A light-blue band has to show all round a small gripper, between body and cap, and never rub off. It sits on the body's shoulder, the datum, and the cap rests on it 4.2 mm up; both are 45.7 × 29.5 mm outside, with narrow sides crowned at 65 mm radius. A 42.2 × 26 mm neck passes through, with a 6.5 mm wide opening in each narrow side. Above each opening the cap has a 5.4 mm slot, which should be closed below the jaw. The jaw's hub, 5.8 mm in radius, turns 14 mm up and 16.3 mm from the centre. The cap's middle barbs pass down through the band, reaching 13.5 mm either side of centre. It carries no working load; 4,000 are made yearly.

Colour that can't rub off means colour right through, so this is an acetal moulding. Walls of 1.5 mm leave 0.25 mm round the neck.

On each narrow side the wall thickens to a key 2.3 mm deep and 6.1 mm wide, which stands in the neck's opening and locates the ring. From each key a tab 5.2 mm wide rises 4 mm into the cap's slot and closes it. The tab's inner top corner stays 1.4 mm clear of the turning hub.

Two shallow notches, 6 mm wide, let the cap's middle barbs pass, since they reach 0.25 mm further than the plain wall allows. All upright faces have 0.6° of draft. The core leaves from beneath and the tabs narrow upward, so the tool needs no slides.

The model, in CadQuery:

```python
"""Blue ring."""

from math import radians, sqrt, tan
import cadquery as cq

WIDTH = 45.7
THICK = 29.5
CROWN_R, CORNER_R = 65, 1  # the narrow faces are crowned
EDGE = 0.3  # room for the barbs in the notches, both sides together
DRAFT = 0.6  # degrees, on all upright faces
RING_H, TAB_W, TAB_H, KEY_T = 4.2, 5.2, 4, 2.3  # under each tab the ring thickens to a key
TAB_X = WIDTH / 2 - KEY_T - RING_H * tan(radians(DRAFT))  # a tab's back rises from the top edge of its key
KEY_W, WALL = 6.1, 1.5  # the walls leave 0.25 round the neck at the ring's foot and 0.2 at its top
BARB_R = 13.5
NOTCH_W = 6  # in the ring, for the middle barbs


def sag(radius, offset):
    """How far an arc has fallen at that offset from its crest."""
    return radius - sqrt(radius**2 - offset**2)


def outline(width, thick, corner):
    """The gripper's section: flat wide faces and crowned narrow ones."""
    x, y = width / 2 - sag(CROWN_R, thick / 2), thick / 2
    return (
        cq.Sketch()
        .arc((x, -y), (width / 2, 0), (x, y))
        .segment((x, y), (-x, y))
        .arc((-x, y), (-width / 2, 0), (-x, -y))
        .segment((-x, -y), (x, -y))
        .assemble()
        .vertices()
        .fillet(corner)
    )


def ring_opening():
    opening = (
        cq.Workplane("XY")
        .placeSketch(outline(WIDTH - 2 * WALL, THICK - 2 * WALL, CORNER_R))
        .extrude(RING_H, taper=DRAFT)
    )
    # lets the cap's hooks pass
    notches = cq.Workplane("XY").rect(NOTCH_W, 2 * BARB_R + EDGE).extrude(RING_H, taper=DRAFT)
    # keys, which stand in the neck's openings
    growth = 2 * RING_H * tan(radians(DRAFT))
    key = (
        cq.Workplane("XY", origin=(WIDTH / 2 - KEY_T / 2, 0, 0))
        .rect(KEY_T, KEY_W)
        .workplane(offset=RING_H)
        .rect(KEY_T + growth, KEY_W + growth)
        .loft(ruled=True)
    )
    return opening.union(notches).cut(key).cut(key.mirror("YZ"))


# Only a tab under each jaw keeps the full height; it narrows upward on all four sides
tabs = (
    cq.Workplane("XY", origin=(0, 0, RING_H))
    .pushPoints([(s * (TAB_X + WIDTH / 2), 0) for s in (1, -1)])
    .rect(WIDTH, TAB_W)
    .extrude(TAB_H, taper=DRAFT)
)
envelope = (
    cq.Workplane("XY")
    .box(2 * WIDTH, 2 * THICK, RING_H, centered=(True, True, False))
    .union(tabs)
)

ring = (
    cq.Workplane("XY")
    .placeSketch(outline(WIDTH, THICK, CORNER_R))
    .extrude(RING_H + TAB_H, taper=DRAFT)
    .intersect(envelope)
    .cut(ring_opening())
)

result = ring
```
